We need the third wheel of a servo gear train. It brings 0.30 N m at stall onto a hardened steel arbor and may never slip, since the arbor drives the steering directly.

The arbor offers a ground spigot, 4.02 mm in diameter and 2.1 mm long, above a shoulder formed by gear teeth. The top 0.4 mm of the spigot must stay clear as a thrust land. With the shoulder as z = 0, the driving pinion's teeth span z −0.35 to 2.05. That pinion is hardened, with 12 teeth of module 0.3, shifted +0.35 module, at 8.4 mm centre distance. Backlash on the wheel is 0.07 module.

Speed is about 325 rpm, in grease. Our grinder takes bores from 3 mm up. Plan for 20,000 a year.

The centre distance fixes 44 teeth, shifted −0.35, which makes the wheel 13.6 mm over the tips. The land leaves 1.7 mm of spigot, and the wheel uses all of it.

The tooth force is 0.30 / 0.0066 = 45 N on that narrow face, against a hardened mate, so the wheel is 42CrMo4. It is turned and hobbed soft and then hardened. Hardening moves the bore, and at 4 mm it is large enough to grind afterwards.

The bore is ground to 4.00 mm for a 0.02 mm press. That gives roughly 460 MPa of contact pressure, and with a friction of 0.12 the joint holds 0.12 × 460 × π/2 × 4² × 1.7 = 2,400 N mm, or 2.4 N m. This is eight times the stall torque, so there is no key or flat and the wheel stays a plain disc.

CAD program (FreeCAD, mm):

```python
"""Wheel 3."""

import math
import FreeCAD as App
import Part
from FreeCAD import Vector

SHIFT = 0.35
BACKLASH = 0.07
LARGE_SEAT = 4
WHEEL_3_W = 1.7

module, teeth, shift, backlash, angle = 0.3, 44, -SHIFT, BACKLASH, math.radians(20)
width = WHEEL_3_W
bore = LARGE_SEAT

tip_d = module * (teeth + 2 + 2 * shift)
root_d = module * (teeth - 2.5 + 2 * shift)
base = module * teeth / 2 * math.cos(angle)


def polar(r, degrees):
    return Vector(r * math.cos(math.radians(degrees)), r * math.sin(math.radians(degrees)), 0)


def half_tooth(r):
    """Half the angle that an involute tooth takes up at radius r, in degrees."""
    here = math.acos(min(base / r, 1))
    at_pitch = (math.pi / 2 + 2 * shift * math.tan(angle) - backlash) / teeth
    return math.degrees(at_pitch + math.tan(angle) - angle - math.tan(here) + here)


def toothed():
    """The outline of a spur gear, with a tooth on +x."""
    tip, root = tip_d / 2, root_d / 2
    foot = max(base, root)
    middle = (foot + tip) / 2
    low, mid, high = half_tooth(foot), half_tooth(middle), half_tooth(tip)
    pitch = 360 / teeth
    edges = []
    for i in range(teeth):
        a = i * pitch
        edges += [
            Part.LineSegment(polar(root, a - low), polar(foot, a - low)).toShape(),
            Part.Arc(polar(foot, a - low), polar(middle, a - mid), polar(tip, a - high)).toShape(),
            Part.Arc(polar(tip, a - high), polar(tip, a), polar(tip, a + high)).toShape(),
            Part.Arc(polar(tip, a + high), polar(middle, a + mid), polar(foot, a + low)).toShape(),
            Part.LineSegment(polar(foot, a + low), polar(root, a + low)).toShape(),
            # the root, up to the next tooth
            Part.Arc(
                polar(root, a + low), polar(root, a + pitch / 2), polar(root, a + pitch - low)
            ).toShape(),
        ]
    return Part.Face(Part.Wire(edges))


wheel = toothed().extrude(Vector(0, 0, width))
result = wheel.cut(Part.makeCylinder(bore / 2, width))
Part.show(result)
```
